This part pushes the piston of a sealant cartridge and is drawn back by hand. Datum: its front tip.

- It slides through two plastic sleeves, tightest bore 8.2 mm, with supports about 41 mm apart.
- Two hardened plates (48 HRC), with holes of 8.15 and 8.1 mm, must grip it anywhere by tilting about 2°, and slide freely when square.
- The drive plate pushes up to 1,830 N, acting 19 mm off the axis and 29 mm behind the front support.
- Thrust at the tip is up to 1,200 N, with 220 mm free ahead of the sleeves.
- A push disc 1.5 mm thick, with a 4.2 mm centre hole, fastens to the tip.
- A plastic pull handle starts 301 mm behind the tip, is 32 mm long and must hold against a 100 N pull.
- Damp and sealant; 100,000 a year.

Both plates grip best on a smooth, round bar that is softer than they are. I take 8 mm drawn 42CrMo4, tempered to about 30 HRC and zinc plated; only its ends are machined.

The diameter leaves 0.15 and 0.1 mm in the plates' holes. With its tip unguided the rod buckles at π²EI/4L² = 2,100 N. The off-axis push bends it to about 1,830 × 19 × (29/41)/50.3 = 490 MPa, which mild steel would not bear.

It is 329 mm long, so 28 mm lies in the pull handle. There a groove 4 mm wide and 6.5 mm across lets the plastic lock in; its shoulder sees 100/17 = 6 MPa.

The tip is tapped M4, 9 mm deep, for the disc's screw. Chamfers of 1 mm on both ends lead the rod through sleeves and plates.

The part in FreeCAD (millimetres):

```python
"""Rod. Along z from its tapped tip."""

import FreeCAD as App
import Part
from FreeCAD import Vector

ROD_D = 8
ROD_L = 329
ROD_CHAMFER = 1
ANCHOR_D, ANCHOR_W, ANCHOR_FROM_END = 6.5, 4, 10  # groove that the pull handle is moulded into
THREAD_D = 4
THREAD_PITCH = 0.7
TAP_L = 9
TAP_DRILL_L = 11

rod = Part.makeCylinder(ROD_D / 2, ROD_L)
end_edges = [e for e in rod.Edges if isinstance(e.Curve, Part.Circle)]
rod = rod.makeChamfer(ROD_CHAMFER, end_edges)

thread = Part.makeCylinder(THREAD_D / 2, TAP_L)
tap_drill = Part.makeCylinder((THREAD_D - THREAD_PITCH) / 2, TAP_DRILL_L)
anchor_pos = Vector(0, 0, ROD_L - ANCHOR_FROM_END - ANCHOR_W)
anchor = Part.makeCylinder(ROD_D, ANCHOR_W, anchor_pos).cut(
    Part.makeCylinder(ANCHOR_D / 2, ANCHOR_W, anchor_pos)
)

result = rod.cut(thread).cut(tap_drill).cut(anchor)
Part.show(result)
```
